Arm of a stabilised camera: it hangs from the pan motor, passes behind the camera and carries the roll motor. Datum: where pan axis (z, up) and roll axis (y, aft) cross.
- Both motors: 42 mm across, 20 long, four M2.5 on a 25 mm circle, 10 mm hollow shaft for the leads. Pan motor's lower face at z 74; roll motor's rear face at y 78.5.
- The camera sweeps a 55 mm radius about the roll axis, out to y 42.
- Pan stop: a 5.5 mm screw head under a plate at z 94, 24.5 aft of the pan axis. At least 160° each way.
- Roll stop: the roll frame, 42 high, its back at y 58.5, must stop near 45° each way.
- Four leads, up to 2 mm, run from motor to motor, protected but replaceable; one leaves to the roll motor's side.
- Carries about 0.5 kg, 10 g in landings. It must not twist.
- 100 a year.

The leads want shelter and the arm wants stiffness against twisting, and a hollow box gives both. The arm is 29 mm wide and 14 deep, milled from 6061-T6 as an open trough, with one side left for a screwed 1.5 mm cover. By the wall sizes a closed section resists twisting some fifty times better than the open trough, less whatever the cover's seven M2.5 screws let slip. They are spread along the arm for that reason, and taking them out gives access to the leads.

Walls under the motors are 2.5 mm, those opposite and at the side 1.5. Opposite each motor four 5.2 mm holes let screws and driver through. The level part's underside lies at z 60, 5 mm above the camera's sweep. A 6 mm hole above the roll motor lets its lead out.

Both stops are lugs milled on. One stands up in front of the pan motor and meets the screw head after 166° either way. The other reaches over the roll frame at z 33 and stops it at about 45°.

The model, in CadQuery:

```python
"""Pan yoke. Hollow arm from the pan motor down behind the camera, with the leads inside. Origin on the roll axis."""

import math
import cadquery as cq

LEAD = 0.5  # lead-in chamfer
M25_CLEAR = 2.9
GM_H = 20
GM_BOLTS = 12.5
YOKE_T = 2.5
YOKE_HOLE = 12
ROLL_DROP = 74
ROLL_BACK = 56
PAN_BACK = ROLL_BACK + YOKE_T + GM_H
BOX_W, BOX_H, BOX_WALL, BOX_R, BOX_ROOM, BOX_END, DRIVER_WAY = 29, 14, 1.5, 4.5, 16.5, 23, 5.2  # the pan yoke's hollow arm
BOX_LEAD = (8, 28)
BOX_LEAD_D = 6
COVER_THREAD, COVER_PILOT, COVER_BOSS, COVER_BLEND, BOX_KNEE = 6, 8, 5.5, 8.5, 7
LUG_W = 6
LUG_T = 5
PAN_LUG = 24.5
ROLL_LUG = 33


def cos(degrees):
    return math.cos(math.radians(degrees))


def tan(degrees):
    return math.tan(math.radians(degrees))


def bore(d, depth, lead):
    """A flat-bottomed bore from y = 0 towards +y, with its lead-in."""
    return (
        cq.Workplane("XY")
        .polyline([(0, 0), (d / 2 + lead, 0), (d / 2, lead), (d / 2, depth), (0, depth)])
        .close()
        .revolve(360, (0, 0), (0, 1))
    )


def blind_thread(thread, pilot):
    """A tapped M2.5 hole from x = 0 towards -x, with the drill's point under it."""
    d, core = 2.5, 2.05 / 2
    return (
        cq.Workplane("XY")
        .polyline([(0, 0), (0, d / 2), (-thread, d / 2), (-thread, core), (-pilot, core), (-pilot - core / tan(59), 0)])
        .close()
        .revolve(360, (0, 0), (1, 0))
    )


def elbow(front, foot, top, under, inner, outer):
    """An angle in (y, z): a level leg between two heights from front, and an upright one between two depths down to foot."""
    return [(front, under), (inner, under), (inner, foot), (outer, foot), (outer, top), (front, top)]


BOX_FRONT, BOX_BACK, BOX_UNDER, BOX_RIM = -PAN_LUG - LUG_T / 2, PAN_BACK + BOX_H, ROLL_DROP - BOX_H, BOX_W / 2 - BOX_WALL
COVER_BOSSES = [(32, ROLL_DROP), (45, BOX_UNDER + BOX_WALL - YOKE_T), (BOX_BACK - BOX_WALL + YOKE_T, 25)]
KNEE = BOX_H - (BOX_H + COVER_BOSS / 2) * cos(45)
COVER_SCREWS = [((BOX_FRONT - BOX_ROOM) / 2, ROLL_DROP - BOX_H / 2), (BOX_BACK - BOX_R, ROLL_DROP - BOX_R), (PAN_BACK + BOX_H / 2, -(BOX_END + BOX_ROOM) / 2),
                (PAN_BACK - KNEE, BOX_UNDER - KNEE), *COVER_BOSSES]


def add_boss(outline, centre, rise, along):
    """Carry an anticlockwise outline round a boss whose centre stands out from the wall by rise, with blended roots."""
    reach = COVER_BOSS / 2 + COVER_BLEND
    out = COVER_BLEND - rise
    run = math.sqrt(reach**2 - out**2)
    k = COVER_BOSS / 2 / reach
    u, v = along

    def at(s, t):
        return (centre[0] + s * u + t * v, centre[1] + s * v - t * u)

    return (
        outline.lineTo(*at(-run, -rise))
        .tangentArcPoint(at(-k * run, k * out), relative=False)
        .tangentArcPoint(at(k * run, k * out), relative=False)
        .tangentArcPoint(at(run, -rise), relative=False)
    )


def box_side():
    """The pan yoke's arm from the side, with the bosses for the cover's screws."""
    top_boss, under_boss, back_boss = COVER_BOSSES
    side = cq.Workplane("YZ", origin=(-BOX_W / 2, 0, 0)).moveTo(BOX_FRONT + BOX_R, BOX_UNDER)
    side = add_boss(side, under_boss, YOKE_T - BOX_WALL, (1, 0))
    side = (
        side.lineTo(PAN_BACK - BOX_H, BOX_UNDER)
        .tangentArcPoint((PAN_BACK, BOX_UNDER - BOX_H), relative=False)
        .lineTo(PAN_BACK, -BOX_END)
        .lineTo(BOX_BACK - BOX_R, -BOX_END)
        .tangentArcPoint((BOX_BACK, -BOX_END + BOX_R), relative=False)
    )
    side = add_boss(side, back_boss, YOKE_T - BOX_WALL, (0, 1))
    side = side.lineTo(BOX_BACK, ROLL_DROP - BOX_R).tangentArcPoint((BOX_BACK - BOX_R, ROLL_DROP), relative=False)
    side = add_boss(side, top_boss, 0, (-1, 0))
    return (
        side.lineTo(BOX_FRONT, ROLL_DROP)
        .lineTo(BOX_FRONT, BOX_UNDER + BOX_R)
        .tangentArcPoint((BOX_FRONT + BOX_R, BOX_UNDER), relative=False)
        .close()
    )


def box_room():
    """The way for the leads; the walls on the motors' side are YOKE_T thick, those opposite BOX_WALL."""
    corners = elbow(-BOX_ROOM, -BOX_ROOM, ROLL_DROP - YOKE_T, BOX_UNDER + BOX_WALL, PAN_BACK + YOKE_T, BOX_BACK - BOX_WALL)
    room = cq.Workplane("YZ", origin=(-BOX_RIM, 0, 0)).polyline(corners).close().extrude(2 * BOX_RIM)
    for picks, radius in (((4,), BOX_H + 2 * YOKE_T), ((1,), BOX_KNEE), ((0, 2, 3, 5), BOX_R)):
        for k in picks:
            room = room.edges(cq.selectors.NearestToPointSelector((0, *corners[k]))).fillet(radius)
    return room


def box_lugs():
    """The end stops: one stands up to the screw under the plate, one reaches over the roll frame."""
    pan_lug = cq.Workplane("XY", origin=(0, BOX_FRONT, ROLL_DROP)).box(LUG_W, LUG_T, GM_H - LEAD, centered=(True, False, False))
    root, low, high = PAN_BACK - BOX_R, ROLL_LUG - BOX_R, ROLL_LUG + LUG_T + BOX_R
    bend = BOX_R * cos(45)
    roll_lug = (
        cq.Workplane("YZ", origin=(-LUG_W / 2, 0, 0))
        .moveTo(ROLL_BACK, ROLL_LUG)
        .lineTo(root, ROLL_LUG)
        .threePointArc((root + bend, low + bend), (PAN_BACK, low))
        .lineTo(PAN_BACK, high)
        .threePointArc((root + bend, high - bend), (root, ROLL_LUG + LUG_T))
        .lineTo(ROLL_BACK, ROLL_LUG + LUG_T)
        .close()
        .extrude(LUG_W)
    )
    return pan_lug, roll_lug


yoke = box_side().extrude(BOX_W - BOX_WALL)
for lug in box_lugs():
    yoke = yoke.union(lug)
yoke = yoke.cut(box_room())

# Each motor's holes, and the way for screws and driver through the wall opposite
for face in (cq.Plane((0, 0, ROLL_DROP), (1, 0, 0), (0, 0, -1)), cq.Plane((0, PAN_BACK, 0), (1, 0, 0), (0, 1, 0))):
    yoke = yoke.cut(cq.Workplane(face).circle(YOKE_HOLE / 2).extrude(YOKE_T))
    yoke = yoke.cut(cq.Workplane(face).polarArray(GM_BOLTS, 45, 360, 4).circle(M25_CLEAR / 2).extrude(YOKE_T))
    yoke = yoke.cut(
        cq.Workplane(face).workplane(offset=BOX_H).polarArray(GM_BOLTS, 45, 360, 4).circle(DRIVER_WAY / 2).extrude(-BOX_H / 2)
    )

yoke = yoke.cut(bore(BOX_LEAD_D, YOKE_T, LEAD).translate((BOX_LEAD[0], PAN_BACK, BOX_LEAD[1])))
for y, z in COVER_SCREWS:
    yoke = yoke.cut(blind_thread(COVER_THREAD, COVER_PILOT).translate((BOX_RIM, y, z)))

result = yoke
```
